Houses the gears that turn a corner brush of a robot cleaner. Datum: brush axis on the mounting plate's upper face; x toward the motor, z up; mm.
- The plate, 2.5 thick, has holes of 15.8 at x 0, 5.9 at x 18, and 3.2 at x 9, y ±16.6. The brush's hub turns below z −5.5.
- The brush shaft runs in a bronze bush, 8 × 12 × 6. Its gear, 29.6 across, lies at z 2.6 to 6.6.
- A second gear, 29.6 across, turns at x 18 up to z 10.7, on a 2.5 × 14 pin.
- The motor stands on a separate cover at x 36. Two screw heads, 5 across, stand 2.1 below that cover at x 27.5 and 44.5.
- ST 2.9 screws at x 9, y ±16.6: 9.5 long up through the plate, 8 long down through the cover, which is 2 thick.
- Peak brush torque 0.08 N m, so 5.6 N at the teeth.
- One at the left and one at the right corner: 120,000 a year.

With only 5.6 N at the teeth, ABS is strong enough, and the bronze bush takes the wear. The case is symmetrical about its long axis, so one mould serves both corners.

The tub follows the gears with 0.6 mm of room and tapers toward the motor. Its floor is 2 mm thick. At 13.6 mm high, the motor's screw heads clear the second gear by 0.8 mm.

A 15.6 mm boss below the floor fills the plate's large hole and so sets the brush's position. It ends at z −5, 0.5 mm above the hub. The bush is pressed in from above against a 1 mm lip. The inner 2.6 mm of its seat grips fully; the rest opens by 1°, so the grip fades out over the next 2.3 mm and the bush starts straight.

The pin stands in a blind seat, with a small boss under it. Two 6.4 mm bosses have pilot holes right through: one screw comes up through the plate and another down through the cover, so two bosses do the work of four. The lower screw ends at z 7 and the upper one at z 7.6, only 0.6 mm apart. Stock tapping screws may be 0.8 mm over length, so the tips can meet and leave a joint loose: both screws must be ordered with their nominal length as the maximum.

The model, in CadQuery:

```python
"""Side case."""

import math
import cadquery as cq

DRAFT = 1.0
FINE = 0.6
PRESS = 0.08
SLIP = 0.1
BOSS = 6.4
PILOT = 2.3
PINION = (12, 0.6, 0.3)
WHEEL_48 = (48, 0.6, -0.3)
GEAR_PIN = 2.5
STAGE = (PINION[0] + WHEEL_48[0]) * PINION[1] / 2
GEAR_ROOM, CASE_WALL = 15.7, 2
BRUSH_BUSH = (8, 12, 6)
BUSH_LIP = 1  # the ring that each bush is pressed against
SIDE_CASE_H = 13.6
SIDE_EARS = [(9, 16.6), (9, -16.6)]
MOTOR_500 = dict(d=32, length=19.5, boss=6.2, shaft=2, out=8.5, holes=17)


def slope(angle):
    return math.tan(math.radians(angle))


def hull(circles, z):
    """A band drawn taut round circles (x, r) that shrink along the x axis."""
    a, b, c = [math.degrees(math.acos((r - s) / (q - p))) for (p, r), (q, s) in zip(circles, circles[1:])]
    first, second, third, last = circles
    arcs = [
        (first, a, 360 - a),
        (second, 360 - a, 360 - b),
        (third, 360 - b, 360 - c),
        (last, -c, c),
        (third, c, b),
        (second, b, a),
    ]
    band = cq.Workplane("XY", origin=(0, 0, z))
    for k, ((x, r), a0, a1) in enumerate(arcs):
        start, middle, end = [
            (x + r * math.cos(math.radians(t)), r * math.sin(math.radians(t))) for t in (a0, (a0 + a1) / 2, a1)
        ]
        band = band.lineTo(*start) if k else band.moveTo(*start)
        band = band.threePointArc(middle, end)
    return band.close().val()


def room(grow, z0, z1, draft):
    """The gear room's outline, grown, from z0 to z1, narrowing by the draft."""
    wires = [
        hull([(x, r + by) for x, r in SIDE_ROOM], z)
        for z, by in ((z0, grow), (z1, grow - abs(z1 - z0) * slope(draft)))
    ]
    return cq.Workplane(obj=cq.Solid.makeLoft(wires, True))


def disc(at, d, z0, z1, draft=FINE):
    """A round pad from z0 to z1, narrowing by the draft."""
    base = cq.Workplane("XY", origin=(*at, z0)).circle(d / 2)
    if not draft:
        return base.extrude(z1 - z0)
    return base.workplane(offset=z1 - z0).circle(d / 2 - abs(z1 - z0) * slope(draft)).loft(ruled=True)


def bore(body, at, d, mouth, floor, lead=0.45, angle=20):
    """A straight seat with a lead-in at its mouth."""
    body = body.cut(disc(at, d, mouth, floor, 0))
    return body.cut(disc(at, d + 2 * lead, mouth, mouth - lead / slope(angle) - 0.1, angle))


SIDE_ROOM = [
    (0, GEAR_ROOM - 0.3),
    (STAGE, GEAR_ROOM - 0.3),
    (2 * STAGE, 8.8),
    (2 * STAGE + MOTOR_500["holes"] / 2, 2.9),
]

# A gear case: floor, wall, and bosses for the cover's screws
case = room(CASE_WALL, 0, SIDE_CASE_H, 0.75)
inside = room(0, CASE_WALL, SIDE_CASE_H, -0.75)
for ear in SIDE_EARS:
    boss = disc(ear, BOSS, 0, SIDE_CASE_H, 0.75)
    case = case.union(boss)
    inside = inside.cut(boss)
case = case.cut(inside)
for ear in SIDE_EARS:
    case = case.cut(disc(ear, PILOT + 0.1, SIDE_CASE_H, 0))

# A seat as deep as its bush, closed by a lip
BUSH_BOSS = BRUSH_BUSH[1] + 3.6
seat_d = BRUSH_BUSH[1] - PRESS
floor = CASE_WALL - BRUSH_BUSH[2]
case = case.union(disc((0, 0), BUSH_BOSS, 0, floor - BUSH_LIP))  # fits the mounting plate's large hole
case = bore(case, (0, 0), seat_d, CASE_WALL, floor)
case = case.cut(disc((0, 0), seat_d, floor + 2.6, CASE_WALL, -DRAFT))  # full grip in the inner 2.6, fading toward the mouth
case = case.cut(disc((0, 0), BRUSH_BUSH[0] + 1, floor, floor - BUSH_LIP, 0))

# One end of a gear's pin, which is captive between case and cover
case = case.union(disc((STAGE, 0), 5.6, 0, -2))
case = case.union(disc((STAGE, 0), 5.6, CASE_WALL, CASE_WALL + 0.2, DRAFT))
case = bore(case, (STAGE, 0), GEAR_PIN + SLIP, CASE_WALL + 0.2, -0.8, 0.3, 45)

result = case
```
